Blanks lie on this worktop while a nozzle puts 180 °C glue on them, and fans below draw the fumes down through it over a field of 820 × 620 mm. It rests on a metal grid with openings of 110 × 70 mm and ribs 10 mm wide, pitched 120 × 80 mm and centred 420 mm from the machine's front; two 6 mm pins, 800 mm apart and 900 mm from the front, stand 4.65 mm proud of the grid and must not stick out on top. Side guards stand 957.6 mm apart, the grid is 980 mm deep, with a 40 mm opening near each rear corner, 435 mm from the middle and 935 mm from the front, a hand leans on the top with 200 N, and staff must lift it out for cleaning without tools; 200 a year.

A glue drop at 180 °C would soften most thermoplastic tops, so I take phenolic laminate, which is cured and doesn't soften into the glue. At 5 mm it covers the 4.65 mm pins by 0.35 mm. Laminate of this thickness may come 0.4 mm thinner, which would bare them, so I accept no sheet under 4.7 mm. Over the 70 mm opening, 200 N gives about 14 MPa in a strip 70 mm wide, holes allowed for.

The sheet is 950 × 968 mm, which leaves nearly 4 mm to each side guard. The 3 mm suction holes lie on a 20 mm grid, 42 by 32. Each opening below then takes six by four of them, and no hole lands on a rib.

A 6.5 mm hole and a slot 6.5 mm wide and 10 mm long drop over the pins with play, so the sheet can't slide. Between dry and damp, phenolic laminate changes by about 0.2%, or 1.6 mm over the 800 mm between the pins; two round holes would take up only 0.5 mm either way, and the sheet could bind on its pins. The slot points at the other pin and gives its own pin 2 mm either way. The sheet thus swells from the round hole toward the far side guard, by at most 1.8 mm of the nearly 4 mm there. Two 25 mm finger holes, over the grid's 40 mm openings, let staff lift it off.

Outline, 1,347 holes and the slot are all cut flat in one set-up on the router's vacuum table, with one subprogram for a row of holes.

The part in FreeCAD (millimetres):

```python
"""Table sheet."""

import FreeCAD as App
import Part
from FreeCAD import Vector

PROFILE = 40
WIDTH = 1040
DEPTH = 1000  # rear of the frame
INNER_X = WIDTH / 2 - PROFILE
SHEET_T, HOLE_GRID, HOLE_COLUMNS, HOLE_ROWS, HOLE_D, FIELD_Y = 5, 20, 42, 32, 3, 420
TABLE_PINS = ((-400, 900), (400, 900))
TABLE_PIN_HOLE, TABLE_PIN_SLOT = 6.5, 10
FINGER_HOLES, FINGER_HOLE = ((-435, 935), (435, 935)), 25
Z = Vector(0, 0, 1)


def row(count, pitch):
    return [(k - (count - 1) / 2) * pitch for k in range(count)]


def circle(x, y, diameter):
    return Part.Wire([Part.makeCircle(diameter / 2, Vector(x, y, 0))])


def slot(x, y, length, width):
    r = width / 2
    a = length / 2 - r
    lower = Part.makePolygon([Vector(x - a, y - r, 0), Vector(x, y - r, 0), Vector(x + a, y - r, 0)])
    right = Part.Arc(Vector(x + a, y - r, 0), Vector(x + a + r, y, 0), Vector(x + a, y + r, 0)).toShape()
    upper = Part.makePolygon([Vector(x + a, y + r, 0), Vector(x, y + r, 0), Vector(x - a, y + r, 0)])
    left = Part.Arc(Vector(x - a, y + r, 0), Vector(x - a - r, y, 0), Vector(x - a, y - r, 0)).toShape()
    return Part.Wire(lower.Edges + [right] + upper.Edges + [left])


half_x, half_y = INNER_X - 5, DEPTH / 2 - 16
outline = Part.makePolygon([
    Vector(-half_x, DEPTH / 2 - half_y, 0),
    Vector(half_x, DEPTH / 2 - half_y, 0),
    Vector(half_x, DEPTH / 2 + half_y, 0),
    Vector(-half_x, DEPTH / 2 + half_y, 0),
    Vector(-half_x, DEPTH / 2 - half_y, 0),
])
suction = [circle(x, FIELD_Y + y, HOLE_D) for x in row(HOLE_COLUMNS, HOLE_GRID) for y in row(HOLE_ROWS, HOLE_GRID)]
pins = [circle(*TABLE_PINS[0], TABLE_PIN_HOLE),
        slot(*TABLE_PINS[1], TABLE_PIN_SLOT, TABLE_PIN_HOLE)]  # the slot lets the laminate swell and shrink
fingers = [circle(x, y, FINGER_HOLE) for x, y in FINGER_HOLES]  # to lift it off its pins
face = Part.makeFace([outline] + suction + pins + fingers, "Part::FaceMakerBullseye")
sheet = face.extrude(Z * SHEET_T)

result = sheet
Part.show(result)
```
